Each finger of our gripper is a light plastic lever that swings on a 6 mm pin, and it needs gear teeth to drive it. Four pieces a year.

Work from the pin's axis. The driving gear is module 1, 20 teeth, 20° pressure angle, 5 mm wide, at 30 mm centres. From shut to fully open the finger turns 61°. The finger has a slot 5.4 mm wide that runs 19 mm out from the axis, and a 3 mm cross pin goes through it at 15 mm. With the finger shut, that pin lies 126° from the line to the driving gear in one finger, and 130.5° in the other. Both angles grow as the fingers open.

At servo stall one mesh may see 780 N. The finger should stay light, since its weight comes off the payload.

Centres of 30 mm with a 20-tooth gear call for 40 teeth on a full wheel. A swing of 61° carries fewer than seven past the line of centres. The mesh also reaches a tooth to either side of it, so nine are kept: an 81° fan.

From the hub a 7 mm wide tang points the other way, into the finger's slot. It ends at 18.5 mm, half a millimetre short of the slot's end. The cross pin is driven through a reamed hole in it and carries 780 × 20 / 15 = 1,040 N, or 69 MPa on the hole.

The plate is 5 mm 7075, as wide as the driving gear. Its teeth see 780 / (5 × 0.39) = 400 MPa at worst, below the alloy's yield of about 500, at a third of steel's weight. The blank is laser-cut, its pivot hole reamed to 6.1 mm, and the teeth are hobbed on that hole so that they run true to the pin.

The model, in build123d:

```python
"""Sector."""

import math
from build123d import *

DOWN = (Align.CENTER, Align.CENTER, Align.MAX)
PZ = (0, 0, 1)


def bore(spots, diameter, depth):
    with Locations(*spots):
        Cylinder(diameter / 2, depth, align=DOWN, mode=Mode.SUBTRACT)


PIVOT_PIN = 6
FINGER_EYE = 6.5
MODULE = 1
SECTOR_TEETH = 40
BACKLASH = 0.08
GEAR_WIDE = 5
SECTOR_FAN = (-1, 7)
TANG = 15
TANG_ANGLE = -126
TANG_PIN = (3, 16)


def gear_outline(teeth):
    """Involute teeth, 20 degrees, with one on +x."""
    pitch, step = MODULE * teeth / 2, 2 * math.pi / teeth
    base, root, tip = pitch * math.cos(math.radians(20)), pitch - 1.25 * MODULE, pitch + MODULE
    involute = lambda r: math.tan(a := math.acos(min(base / r, 1))) - a
    half = lambda r: step / 4 - BACKLASH / 2 / pitch + involute(pitch) - involute(r)
    at = lambda r, angle: (r * math.cos(angle), r * math.sin(angle))
    with BuildSketch() as outline:
        Circle(root)
        for k in range(teeth):
            with BuildLine():
                for s in (-1, 1):
                    Line(at(root - 1, k * step + s * half(base)), at(base, k * step + s * half(base)))
                    ThreePointArc(*[at(r, k * step + s * half(r)) for r in (base, pitch, tip)])
                for r, radius in ((tip, tip), (root - 1, base)):
                    Line(*[at(r, k * step + s * half(radius)) for s in (-1, 1)])
            make_face()
    return outline.sketch


def sector_blank():
    """A fan for the teeth, and a tang that is pinned in the finger."""
    step, tip = 360 / SECTOR_TEETH, MODULE * (SECTOR_TEETH / 2 + 1)
    first, last = (SECTOR_FAN[0] - 0.5) * step, (SECTOR_FAN[-1] + 0.5) * step
    with BuildSketch() as blank:
        with BuildLine():
            arc = CenterArc((0, 0), tip, first, last - first)
            Polyline(arc @ 1, (0, 0), arc @ 0)
        make_face()
        Circle(FINGER_EYE - 0.5)
        with Locations(Rot(0, 0, TANG_ANGLE)):
            SlotCenterPoint((TANG / 2, 0), (TANG, 0), 7)
    return blank.sketch


with BuildPart() as sector:
    extrude(sector_blank(), GEAR_WIDE)
    extrude(gear_outline(SECTOR_TEETH), GEAR_WIDE, dir=PZ, mode=Mode.INTERSECT)
    bore([Pos(0, 0, GEAR_WIDE)], PIVOT_PIN + 0.1, GEAR_WIDE)
    bore([Rot(0, 0, TANG_ANGLE) * Pos(TANG, 0, GEAR_WIDE)], TANG_PIN[0], GEAR_WIDE)

result = sector.part
```
